This piece holds the turning neck inside a desk robot's body. Datum: desk and neck axis; x across, y back, angles from x towards y; mm.

- Body shell: four bosses facing down at z = 68, (±31.5, ±16).
- Bearings 20 × 27 × 4, undersides at z = 65.5 and 77.5.
- Motor: shaft up at radius 28, 53°. Its plate's top is at z = 58, with 4.2 holes 5 inward and 12 to each side. The shaft, 3 thick, ends at z = 67.
- Gears: wheel round the neck, radius 20.8, z 61 to 64.8, its hub up to the lower bearing; pinion on the motor's shaft, radius 9.1, z 59.6 to 65.2.
- Neck's arm: 7 wide, radius 24, z 59.5 to 61, at 215° when straight. Stop it 95° either way.
- Angle sensor: hangs below z = 57 on the 215° line. Screw 27.5 out, 3.4 clockwise; 1.7 pin hole 28.5 out, 4.4 anticlockwise.
- Button board: seat y = −27, screws (±15, z = 51).
- Speaker foam: x ±32.5 to 41.5, pressed down to z = 62.8.
- Cable clip: seat (−12, 26.5, 48.7).

Loads: 36 N upward, 1 N·m against the stops. 3,000 a year.

Seats at this many heights, under load, suit one moulding in glass-filled nylon, which is stiff and bears the knocks on the stops.

A 2.5 mm plate lies under the shell's bosses, so the 36 N lift presses it against them instead of pulling on its screws. A tower about 31 mm in diameter holds both bearings, braced by eight gussets. The lower bearing pushes up against a ledge between the seats. The seats are moulded small and bored to 26.92 mm for a light press, because moulding alone would not hold size and line.

The stops are 3.6 × 6 mm blocks. At 1 N·m and 23 mm radius they see 43 N, about 10 MPa at the root.

Bosses hang down to motor, sensor and cable clip; short spigots centre the motor's plate, and a pin locates the sensor. Two legs reach the button board, and ribs press into the speaker foam. A front slide forms the legs' faces and holes.

CAD program (build123d, mm):

```python
"""Neck carrier."""

import math
from build123d import *

PAN_RANGE = 90
DRAFT = 0.6
COVE, RIB_COVE = 1.1, 0.6           # radii of the inside corners between walls, and at the roots of ribs
SMALL, LARGE = 2.2, 2.9             # thread-forming screws for boards and for structure
PILOT = {SMALL: 1.8, LARGE: 2.4}    # at the mouth
CLEAR = {SMALL: 2.4, LARGE: 3.2}
BOSS = {SMALL: 4.4, LARGE: 5.8}
CHEST_Z = 51
SPEAKER = 40
SPEAKER_Z = 40
BAFFLE_X = 42
SPEAKER_PAD = (20, 9, 4)
SOFT = 0.7                          # foam is drawn free, and squeezed to this share of its thickness
PAN_BEARING, PAN_BEARING_Z, PRESS = (20, 27, 4), (65.5, 77.5), 0.08  # 6704ZZ, and how tight bearings sit in plastic
MODULE = 0.8
PINION_TEETH = 20
WHEEL_TEETH = 50
CENTRES = MODULE * (PINION_TEETH + WHEEL_TEETH) / 2
WHEEL_Z = 61
CLUTCH_T = 1.5
ARM_W = 7
HOME_R = 17.5
HOME_ANGLE = 215
OVERRUN = 5
CARRIER_Z, CARRIER_T, CARRIER_X, CARRIER_Y = 65.5, 2.5, 31.5, 16
SHAFT_D = 3
MOTOR_OFFSET = 5
MOTOR_SPAN = 24
MOTOR_SPIGOT = (4, 0.6)
PAN_MOTOR_ANGLE = 53
PAN_MOTOR_Z = 57
SENSOR_SCREW = (10, 3.4)
SENSOR_PIN = (11, -4.4)
SENSOR_Z = 57
BODY_CLIP = (-12, 26.5, 48.7)
BUTTON_BOARD_Y = -27
BUTTON_HOLES = 30
SHEET_T = 1
SINK = (Align.CENTER, Align.CENTER, Align.MAX)
STAND = (Align.CENTER, Align.CENTER, Align.MIN)
CUT = Mode.SUBTRACT
BOTH = (1, -1)


def slope(length, angle=DRAFT):
    return abs(length) * math.tan(math.radians(angle))


def corners(x, y):
    return [(a * x, b * y) for a in BOTH for b in BOTH]


def across(y, way=1):
    """A plane at y with coordinates (x, z), whose features grow toward way * y."""
    return Plane((0, y, 0), x_dir=(1, 0, 0), z_dir=(0, -1, 0)), -way


def level(z, way=1):
    return Plane.XY.offset(z), way


def studs(on, spots, d, length, mode=Mode.ADD, draft=DRAFT):
    """Drafted round bosses or pockets; d at the far end."""
    plane, way = on
    root = d + 2 * slope(length, draft)
    with Locations(plane):
        with Locations(*spots):
            Cone(*((root / 2, d / 2) if way > 0 else (d / 2, root / 2)), length, align=STAND if way > 0 else SINK, mode=mode)


def holes(on, spots, d, depth, mode=CUT):
    plane, way = on
    with Locations(plane):
        with Locations(*spots):
            Cylinder(d / 2, depth, align=STAND if way > 0 else SINK, mode=mode)


def pilots(on, spots, screw, depth, mode=CUT):
    """Drafted holes for thread-forming screws."""
    studs(on, spots, PILOT[screw] - 2 * slope(depth), depth, mode)


def ribs(on, boxes, height, mode=Mode.ADD, draft=DRAFT):
    """Drafted blocks; each is (u0, u1, v0, v1) at the far end."""
    plane, way = on
    blocks, s = [], slope(height, draft)
    for u0, u1, v0, v1 in boxes:
        (u0, u1), (v0, v1) = sorted((u0, u1)), sorted((v0, v1))
        frame = lambda g, w: Wire.make_polygon([plane.from_local_coords((u, v, w)) for u, v in ((u0 - g, v0 - g), (u1 + g, v0 - g), (u1 + g, v1 + g), (u0 - g, v1 + g))])
        blocks.append(Solid.make_loft([frame(s, 0), frame(0, way * height)], ruled=True))
    for block in blocks:
        add(block, mode=mode)


def roots(part, on):
    """The edges where bosses and ribs rise from the face that lies in this plane."""
    plane, way = on
    heights = lambda shape: [way * plane.to_local_coords(Vector(v)).Z for v in shape.vertices()]
    rising = [face for face in part.faces() if max(heights(face)) > 0.1 and abs(min(heights(face))) < 1e-3]
    ground = [face for face in part.faces() if max(map(abs, heights(face))) < 1e-3 and way * face.normal_at().dot(plane.z_dir) > 0]
    return ShapeList(edge for face in ground for edge in face.edges() if any(edge in wall.edges() for wall in rising))


def slab(x0, x1, y0, y1, z0, z1):
    return Solid.make_box(abs(x1 - x0), abs(y1 - y0), abs(z1 - z0), Plane((min(x0, x1), min(y0, y1), min(z0, z1))))


def turned(profile, plane=Plane.XY):
    """A solid of revolution about the plane's z, from (radius, height) corners."""
    face = Face(Wire.make_polygon([plane.from_local_coords((r, 0, z)) for r, z in profile]))
    return Solid.revolve(face, 360, Axis(plane.origin, plane.z_dir))


CARRIER_SCREWS = corners(CARRIER_X, CARRIER_Y)
BUTTON_SCREWS = [(s * BUTTON_HOLES / 2, 0) for s in BOTH]
PAN_MOTOR = Rot(0, 0, PAN_MOTOR_ANGLE) * Pos(CENTRES, 0, PAN_MOTOR_Z)
PAN_SENSOR = Rot(0, 0, HOME_ANGLE) * Pos(HOME_R, 0, SENSOR_Z) * Rot(180, 0, 0)
MOTOR_EARS = [(-MOTOR_OFFSET, s * MOTOR_SPAN / 2) for s in BOTH]
TOWER_TOP = PAN_BEARING_Z[1] + PAN_BEARING[2]
CLUTCH_Z = WHEEL_Z - CLUTCH_T
STOP_R, STOP_L, LEG_DEPTH = (21.2, 24.8), 6, 5.8


def plan(place, spots):
    """Where spots of a placed part lie, seen from above."""
    return [tuple((place * Pos(*spot)).position)[:2] for spot in spots]


def leg_pilots(mode=CUT):
    pilots(across(BUTTON_BOARD_Y), [(x, CHEST_Z) for x, _ in BUTTON_SCREWS], SMALL, LEG_DEPTH + 0.6, mode)


bored = True

top, seat = CARRIER_Z + CARRIER_T, (PAN_BEARING[1] - PRESS) / 2
motor, motor_seat, post, clip_seat = plan(PAN_MOTOR, MOTOR_EARS), PAN_MOTOR_Z + SHEET_T, BODY_CLIP[:2], BODY_CLIP[2]
with BuildPart() as carrier:
    with BuildSketch(Plane.XY.offset(CARRIER_Z)) as outline:
        x, y, leg = CARRIER_X + 4, CARRIER_Y + 4, BUTTON_HOLES / 2 + 3
        half = [(leg, BUTTON_BOARD_Y), (leg + 8, -y - 1), (x, -y), (BAFFLE_X - 0.5, -11), (BAFFLE_X - 0.5, 11), (x, y), (20, 27.5), (12, 30)]  # its ends lie over the speaker pads
        Polygon(*half, *((-a, b) for a, b in half[::-1]), align=None)
        fillet([v for v in outline.vertices() if v.Y > BUTTON_BOARD_Y + 1], 3)
    extrude(amount=CARRIER_T)
    studs(level(top), [(0, 0)], 2 * seat + 4, TOWER_TOP - top)
    fillet(roots(carrier.part, level(top)), COVE)
    with BuildPart():  # gussets
        for angle in range(0, 360, 45):
            ribs((Plane.XY.offset(top).rotated((0, 0, angle)), 1), [(seat + 1, 26.5, -0.7, 0.7)], 10)
        add(turned([(0, top), (26, top), (26, top + 0.8), (seat + 1, top + 9), (0, top + 9)]), mode=Mode.INTERSECT)
    fillet(carrier.edges(Select.NEW), RIB_COVE)
    ribs(level(CARRIER_Z, -1), [(s * (BAFFLE_X - a), s * (BAFFLE_X - a - 1.6), -8, 8) for s in BOTH for a in (2.4, 7.4)],  # they press into the speaker pads
         CARRIER_Z - SPEAKER_Z - SPEAKER / 2 - SPEAKER_PAD[2] * SOFT)
    studs(level(CARRIER_Z, -1), motor, BOSS[LARGE], CARRIER_Z - motor_seat)
    studs(level(motor_seat, -1), motor, *MOTOR_SPIGOT)
    holes(level(CARRIER_Z), plan(PAN_MOTOR, [(0, 0)]), SHAFT_D + 1, CARRIER_T)
    studs(level(CARRIER_Z, -1), [post], BOSS[SMALL], CARRIER_Z - clip_seat)  # for the harness's clip, cored from both ends
    pilots(level(clip_seat), [post], SMALL, 7)
    studs(level(top, -1), [post], 2, top - clip_seat - 8.6, CUT)
    for s in BOTH:  # stops for the neck's arm
        ribs((Plane.XY.offset(CARRIER_Z).rotated((0, 0, HOME_ANGLE + s * (PAN_RANGE + OVERRUN))), -1), [(*STOP_R, s * ARM_W / 2, s * (ARM_W / 2 + STOP_L))], CARRIER_Z - CLUTCH_Z + 0.5)
    studs(level(CARRIER_Z, -1), plan(PAN_SENSOR, [SENSOR_SCREW]), BOSS[SMALL], CARRIER_Z - SENSOR_Z)
    studs(level(CARRIER_Z, -1), plan(PAN_SENSOR, [SENSOR_PIN]), 3, CARRIER_Z - SENSOR_Z)
    studs(level(SENSOR_Z, -1), plan(PAN_SENSOR, [SENSOR_PIN]), 1.5, 1.5)
    # legs for the button board
    ribs(level(CARRIER_Z, -1), [(s * BUTTON_HOLES / 2 - 1.9, s * BUTTON_HOLES / 2 + 1.9, BUTTON_BOARD_Y - 1, BUTTON_BOARD_Y + LEG_DEPTH - 0.3) for s in BOTH], CARRIER_Z - CHEST_Z + 3)
    add(slab(-30, 30, BUTTON_BOARD_Y, -40, 30, 80), mode=CUT)
    fillet(roots(carrier.part, level(CARRIER_Z, -1)), RIB_COVE)
    leg_pilots()
    lower, upper = PAN_BEARING_Z[0] + PAN_BEARING[2], PAN_BEARING_Z[1]
    mouth, floor = (seat, seat) if bored else (seat - 0.25, seat - 0.3)  # the seats are moulded small, and bored
    add(turned([(0, CARRIER_Z), (seat + 0.3, CARRIER_Z), (mouth, CARRIER_Z + 0.3 + seat - mouth), (floor, lower), (seat - 0.9, lower), (seat - 1, upper), (floor, upper),
                (mouth, TOWER_TOP - 0.3 - seat + mouth), (seat + 0.3, TOWER_TOP), (0, TOWER_TOP)]), mode=CUT)
    holes(level(CARRIER_Z), CARRIER_SCREWS, CLEAR[LARGE], 3)
    pilots(level(motor_seat - MOTOR_SPIGOT[1]), motor, LARGE, CARRIER_Z - motor_seat + MOTOR_SPIGOT[1])
    pilots(level(SENSOR_Z), plan(PAN_SENSOR, [SENSOR_SCREW]), SMALL, CARRIER_Z - SENSOR_Z)

result = carrier.part
```
